The rollers of a forklift-type mast take fore-and-aft loads only. Something else must take the side thrust between the stages, and that is this part.

It sits in the end of each roller's fixed stub. The stub has a 12 mm bore, 16 mm deep, with an M10 set screw coming in from behind to push the part outward. The steel channel's web that it slides on is 6 mm beyond the stub's end. The roller's inner ring, 35 mm in bore, stands 4 mm past the stub's end, and the part must move freely inside it.

With a load 100 mm off centre, one part takes 3.2 kN while sliding at 80 mm/s. The fitter sets 0.2 mm of play and takes up wear later. Steel track, light grease, indoor dust. Eight go into each truck, so 1,600 a year.

Sliding on steel under load with little grease calls for a bearing metal. I choose phosphor bronze, turned in one piece as a mushroom.

The head is 33 mm across, which leaves 1 mm all round inside the roller's ring. Inside its 1 mm chamfer it bears on 755 mm², so 3.2 kN gives 4.2 MPa, which is modest for bronze at 80 mm/s. The chamfer also lets it ride over grease and dirt instead of scraping it up.

The head is 4 mm thick. With 0.2 mm of play to the web, that leaves 1.8 mm behind it, so the fitter can screw the pad right back to slide the stages together.

The stem is 11.94 mm in the 12 mm bore and 14 mm long. It slides freely, stays guided over most of its length, and gives the set screw a flat end to push on.

The part in build123d (millimetres):

```python
"""Thrust pad."""

from build123d import *

PAD_STEM = (12, 14)
PAD_HEAD = (33, 4)


def outline(corners):
    """A sketch through corners (x, y) or (x, y, radius)."""
    with BuildSketch() as sketch:
        Polygon(*(c[:2] for c in corners), align=None)
        for x, y, radius in (c for c in corners if len(c) == 3):
            fillet(sketch.vertices().sort_by_distance((x, y, 0))[0], radius)
    return sketch.sketch


def section(corners):
    """Half section of a turned piece through corners (radius, z) or (radius, z, chamfer)."""
    points = []
    for k, corner in enumerate(corners):
        p = Vector(*corner[:2])
        sides = [Vector(*corners[j % len(corners)][:2]) for j in (k - 1, k + 1)]
        points += [p + (q - p).normalized() * corner[2] for q in sides] if len(corner) == 3 else [p]
    return Plane.XZ * outline([(p.X, p.Y) for p in points])


r, length, (d, t) = PAD_STEM[0] / 2 - 0.03, PAD_STEM[1], PAD_HEAD
with BuildPart() as p:
    revolve(section([(0, -length), (r, -length, 0.8), (r, 0), (d / 2, 0), (d / 2, t, 1), (0, t)]), Axis.Z)

result = p.part
```
